This is the upper link of a two-piece hinged linkage that makes a swashplate turn with its shaft while leaving it free to rise and tilt. One design serves both places on the helicopter; ten a year.

One end hinges on a pivot fixed to the shaft. The other hinges on a second piece, which reaches 31 mm further to a ball on the swashplate. As the plate moves, the distance from fixed pivot to ball varies between about 56 and 71 mm, both places taken together. The linkage must never pull straight.

Both hinges are shoulder screws, 4 mm in diameter with a shoulder 4 mm long, and their axes are parallel. They move once per turn at 1,310 rpm, run without oil, and must have little play. The outward pull is about 8 N. Dust is normal.

The longest reach sets the length: 71 - 31 = 40 mm would pull the linkage straight. I make the centres 42 mm apart, which keeps about 2 mm in hand. At the shortest reach it simply folds further.

The hinges swing 22 times a second without oil, so plain aluminium would wear. Each end is reamed 5.5 mm for a pressed PTFE-lined bush, 4 mm inside and 3 long.

The arm is 3.9 mm thick. Between the screw's head and the face behind it that leaves 0.1 mm of play, so the screw can be tightened fully and the arm still swings. It is 8.6 mm wide with round ends, which leaves 1.55 mm round each bush.

With 8 N to carry, strength isn't in question. 7075 gives the thin eyes a firm hold on the bushes. It is a flat outline, milled and reamed.

The model, in OpenSCAD:

```openscad
// Long scissor arm.

$fn = 96;

PIVOT_BUSH = [4, 5.5, 3];
LONG_ARM = 42;
LEVER_T = 3.9;
SCISSOR_W = 8.6;
eps = 0.01;

module drill(points, d, depth) {
    for (p = points)
        translate([p[0], p[1], p[2] - eps])
            cylinder(d = d, h = depth + 2 * eps);
}

// A flat lever along x with a seat for the pivot's bush at the origin.
module lever(length, root, tip) {
    difference() {
        linear_extrude(LEVER_T)
            hull() {
                circle(d = root);
                translate([length, 0]) circle(d = tip);
            }
        drill([[0, 0, 0]], PIVOT_BUSH[1], LEVER_T);
    }
}

difference() {
    lever(LONG_ARM, SCISSOR_W, SCISSOR_W);
    drill([[LONG_ARM, 0, 0]], PIVOT_BUSH[1], LEVER_T);
}
```
